This is the sliding lower half of a table leg, welded to a foot plate whose top is the datum, and it runs inside a square tube with a 73 mm bore that is closed 459 mm above the datum at the lowest setting. Two bolts, 50.8 mm apart, lock it at eleven heights: the lower bolt sits at 92.8 mm for the lowest setting, at 67.4 mm for the next, then 25.4 mm higher each time up to 296 mm. Each bolt has a 16 mm shank whose shoulder presses with 20.8 kN on the inside of the far wall around an M12 tail. The leg carries up to 4.6 kN and 330 N m at the bolts, and 4,000 a year are needed.

A 70 mm square tube with a 4 mm wall leaves 3 mm of sliding room for tolerances and paint.

The shoulder decides the steel. It bears on a ring from 12.5 to 16 mm, 78 mm² in area, so 20.8 kN presses with 266 MPa. Mild steel would yield; S355 does not.

Along the bolts, holes at 25.4 mm pitch from 67.65 to 347 mm serve every setting. They are 16.5 mm in the near wall for the shank and 12.5 mm in the far wall for the tail, and at least 8.9 mm of metal stays between neighbours. One further pair near the foot, and seven pairs in the other two faces, take no bolts. Through the weakest row, 330 N m gives about 20 MPa.

A length of 415 mm leaves 68 mm above the top hole and 44 mm below the closed end. The tube is sawn and jig drilled, with bare steel around the clamped holes.

The part in OpenSCAD (millimetres):

```openscad
// Inner tube.

$fn = 96;

IN = 25.4;
WORK_H = 36.25 * IN; // adjustable from 33.25 to 43.25 in
TOP_DEPTH = 6.25 * IN; // work face to the underside of the corner pads
WALL = 4;
FLANGE_T = 10;
OUTER_L = 453;
OUTER_FIRST = 36;
INNER = 70;
INNER_L = 415;
LEG_HOLE = 16.5;
TAIL_HOLE = 12.5; // in the far walls, where the height bolts clamp
STEP = IN;
STEPS_UP = 7; // eleven settings, from three steps down to seven up
BOLT_STEP = 4; // from the inner tube's first hole to the lower bolt
FOOT_T = 15;
STANDOFF = 24; // each castor stands on four studs, whose nuts set this from 20 to 32 to level the table
CASTOR_H = 7 * IN;
M12 = 12;
PAD_Z = WORK_H - TOP_DEPTH;
FLANGE_Z = PAD_Z - FLANGE_T;
OUTER_Z = FLANGE_Z - OUTER_L;
BOLT_Z = OUTER_Z + OUTER_FIRST;
FOOT_Z = CASTOR_H + STANDOFF;
INNER_Z = FOOT_Z + FOOT_T;
INNER_FIRST = BOLT_Z - BOLT_STEP * STEP - INNER_Z + (TAIL_HOLE - M12) / 2; // the bolts bear on the lower edges of their holes
INNER_LAST = BOLT_STEP + 2 + STEPS_UP; // the upper bolt's hole at the highest setting; above it the wall is blank
ALONG = 0;
ACROSS = 90;
eps = 0.01;

module rounded_square(side, r) {
    offset(r = r) square(side - 2 * r, center = true);
}

// a wide hole in the near wall and a bolt hole in the far one
module bolt_holes(direction, i) {
    translate([0, 0, INNER_FIRST + i * STEP])
        rotate([0, 90, direction]) {
            translate([0, 0, -INNER / 2 - eps])
                cylinder(d = LEG_HOLE, h = 2 * WALL + eps);
            cylinder(d = TAIL_HOLE, h = INNER / 2 + eps);
        }
}

difference() {
    linear_extrude(INNER_L)
        difference() {
            rounded_square(INNER, 2 * WALL);
            rounded_square(INNER - 2 * WALL, WALL);
        }

    bolt_holes(ALONG, 0);
    for (i = [2 : INNER_LAST]) bolt_holes(ALONG, i);
    for (i = [1 : 2 : INNER_LAST]) bolt_holes(ACROSS, i);
}
```
